This is the air-inlet end wall of a control box that hangs under a cart. The box and its contents weigh about 50 kg, and both end walls carry it.

Datum: the box's back and its mid-height.
- The wall closes a folded shell of 3 mm sheet, 340 mm high, whose back folds have a 7 mm outside radius. A front rim lies 247 mm from the back.
- A hanger outside holds the wall by two M10 bolts, 185 mm from the back, 80 and 140 mm up.
- A 120 mm fan inside and a filter outside share four M4 screws on a 105 mm square. Their centre is 80 mm from the back and 85 mm up. The filter's opening is 112 mm.
- Dust and splashing: the wall is welded in all round, then painted.
- 60 a year.

The wall does two jobs: it closes the box and hangs half of it, about 250 N, on two bolts. I make it from 4 mm S235, one step heavier than the 3 mm shell, because the load enters at the bolt holes and the large air opening weakens the sheet beside them. The shell's DC01 is normally rolled only up to 3 mm.

The outline is 247 x 340 mm. Its two back corners are rounded to 7 mm to follow the shell's folds, so the weld runs along an even edge. The front corners stay square against the rim.

The air opening is 112 mm, the same as the filter's, so the wall doesn't throttle the fan. Four 4.5 mm holes take the screws that clamp filter and fan together. Two 11 mm holes take the hanger's bolts.

Everything is a through-cut in flat sheet, so the laser makes the whole part and no drilling follows.

The model, in CadQuery:

```python
"""Air-inlet end wall of the control box."""

import cadquery as cq

LIGHT = 4
SHEET = 3
CLEAR = {4: 4.5, 5: 5.5, 6: 6.6, 8: 9, 10: 11, 12: 13.5, 16: 17.5, 24: 25}  # clearance holes by thread
BEAM_X = 875  # from the cart's middle to the hangers' bolts
CAB_H = 340
CAB_D = 250
CAB_BEND = 4
CAB_X = -690
HANGER_AT = CAB_X + BEAM_X
HANGER_BOLTS = (80, 140)
BOX_FAN_HOLES = 105
AIR_AT = (85, 80)
FILTER_BORE = 112

SHELL_D = CAB_D - SHEET

side = (
    cq.Workplane("XY")
    .box(SHELL_D, CAB_H, LIGHT, centered=(False, True, False))
    .edges("|Z and <X")
    .fillet(CAB_BEND + SHEET)
    .faces(">Z")
    .workplane(origin=(0, 0, 0))
    .pushPoints([(HANGER_AT, v) for v in HANGER_BOLTS])
    .hole(CLEAR[10])
    .pushPoints([(AIR_AT[1], AIR_AT[0])])
    .hole(FILTER_BORE)
    .center(AIR_AT[1], AIR_AT[0])
    .rarray(BOX_FAN_HOLES, BOX_FAN_HOLES, 2, 2)
    .hole(CLEAR[4])
)

result = side
```
